- Clamps a rubber skirt to the curved rear rim of a mower deck, so that a snagged flap cannot tear off over its screw heads.
- Datum: the centre of the deck's curve, at the height of the screw line.
- The skirt is 5 mm thick. Its outer face has a radius of 421 mm and covers 57 degrees to each side of straight back. Its top edge is 13 mm above the screw line.
- Slits divide the skirt into flaps and end 16 mm below the screw line. The flaps must swing freely from there down.
- Twelve M6 screws with 10 mm heads, 9.6 degrees apart, symmetrical about the middle.
- Wet grass, flying grit. 300 a year.

Screw heads of 10 mm alone would pull through rubber, so a continuous strip has to spread the clamping from one screw to the next, about 70 mm away. I use 3 mm S355, 25 mm high.

The top edge is level with the skirt's. The lower edge is 12 mm below the screws, which leaves 4 mm before the slits begin, so every flap bends in whole rubber below the steel and no slit ends under the clamp.

The strip covers the full 57 degrees to each side. Its ends lie some 31 mm beyond the last screws, so the skirt's corners are held too.

It is laser-cut flat with its twelve 6.6 mm holes, about 840 mm long, and then rolled to an inside radius of 421 mm. Rolling needs no tool for this shape. Powder coating follows.

CAD program (FreeCAD, mm):

```python
"""Rear band."""

from math import cos, radians, sin

import FreeCAD as App
import Part
from FreeCAD import Vector

REAR_R = 416
SKIRT_TOP = 219
SKIRT_T = 5
BAND_LOW = 194
BAND_T = 3
SKIRT_BOLT_Z = 206
SKIRT_HOLE = 6.6
REAR_SKIRT_ANGLE = 57
REAR_BOLTS = [(k - 5.5) * 9.6 for k in range(12)]


def polar(r, angle):
    return r * cos(radians(angle)), r * sin(radians(angle))


def sector(inner, t, start, end, z):
    """The section of a rolled strip, between two angles from +Y."""
    arcs = [[Vector(*polar(r, 90 - a), z) for a in (start, (start + end) / 2, end)] for r in (inner, inner + t)]
    edges = [Part.Arc(*arcs[0]).toShape(), Part.makeLine(arcs[0][2], arcs[1][2]), Part.Arc(*arcs[1][::-1]).toShape(),
             Part.makeLine(arcs[1][0], arcs[0][0])]
    return Part.Face(Part.Wire(edges))


def rolled_strip(inner, t, angle, low, top, bolts):
    strip = sector(inner, t, -angle, angle, low - SKIRT_BOLT_Z).extrude(Vector(0, 0, top - low))
    holes = [Part.makeCylinder(SKIRT_HOLE / 2, 4 * t, Vector(*polar(inner - 2 * t, 90 - a), 0), Vector(*polar(1, 90 - a), 0))
             for a in bolts]
    return strip.cut(holes)


REAR_BAND = (REAR_R + SKIRT_T, BAND_T, REAR_SKIRT_ANGLE, BAND_LOW, SKIRT_TOP, REAR_BOLTS)

result = rolled_strip(*REAR_BAND)
Part.show(result)
```
